The front of a robot's hand-held operator panel closes a plastic shell and carries screen and buttons. From the centre, seen by the user: the shell is 344 x 238 mm with 12 mm corners, and its right edge slopes in by 15 mm from 5 mm below the centre to the foot. Its M3 threads are at (-164, -111), (149, -111), (164, 111), (-164, 111), (-20, 112) and (-20, -112). The touch screen, 650 g, has a body of 274 x 206 mm and a raised glass of 261 x 195 x 1 mm, centred 20 mm to the left. An emergency stop and a power button, both with M16 necks, sit 146 mm right, 18 and 76 mm up. The stop is struck by hand. 100 a year.

A flat sheet does it: 5052-H32 aluminium 1.9 mm thick, laser cut to the shell's outline and powder coated. Metal keeps the narrow strip beside the screen stiff when the stop button is struck.

The window is 262 x 196 mm, with 0.5 mm round the glass and 3 mm corners. Behind it the screen's body overlaps by 6 mm at the sides and 5 mm above and below. That is the land for the glue, so the screen needs no screws of its own. The glass stands 1 mm into a 1.9 mm sheet and stays 0.9 mm below the face.

The buttons get 16.5 mm holes and the six screws 3.4 mm.

CAD program (CadQuery, mm):

```python
"""Pendant face."""

import cadquery as cq

CLEAR = {2: 2.2, 2.5: 2.9, 3: 3.4, 4: 4.5, 5: 5.5, 6: 6.6, 8: 9, 12: 13}
PANEL_HOLE = 16.5
LIGHT_SHEET = 1.9
PENDANT_W = 344
PENDANT_H = 238
SCREEN, SCREEN_U, PENDANT_STOP, PENDANT_POWER = (262, 196), -20, (146, 18), (146, 76)
PENDANT_SCREWS = [(-164, -111), (149, -111), (164, 111), (-164, 111), (-20, 112), (-20, -112)]


def pendant_outline():
    w, h = PENDANT_W / 2, PENDANT_H / 2
    return cq.Workplane("XY").polyline([(-w, -h), (w - 15, -h), (w, -5), (w, h), (-w, h)]).close()


screen = (
    cq.Workplane("XY")
    .center(SCREEN_U, 0)
    .rect(*SCREEN)
    .extrude(-LIGHT_SHEET)
    .edges("|Z")
    .fillet(3)
)

face = (
    pendant_outline()
    .extrude(-LIGHT_SHEET)
    .edges("|Z")
    .fillet(12)
    .cut(screen)
    .faces(">Z")
    .workplane(origin=(0, 0, 0))
    .pushPoints([PENDANT_STOP, PENDANT_POWER])
    .hole(PANEL_HOLE)
    .pushPoints(PENDANT_SCREWS)
    .hole(CLEAR[3])
)

result = face
```
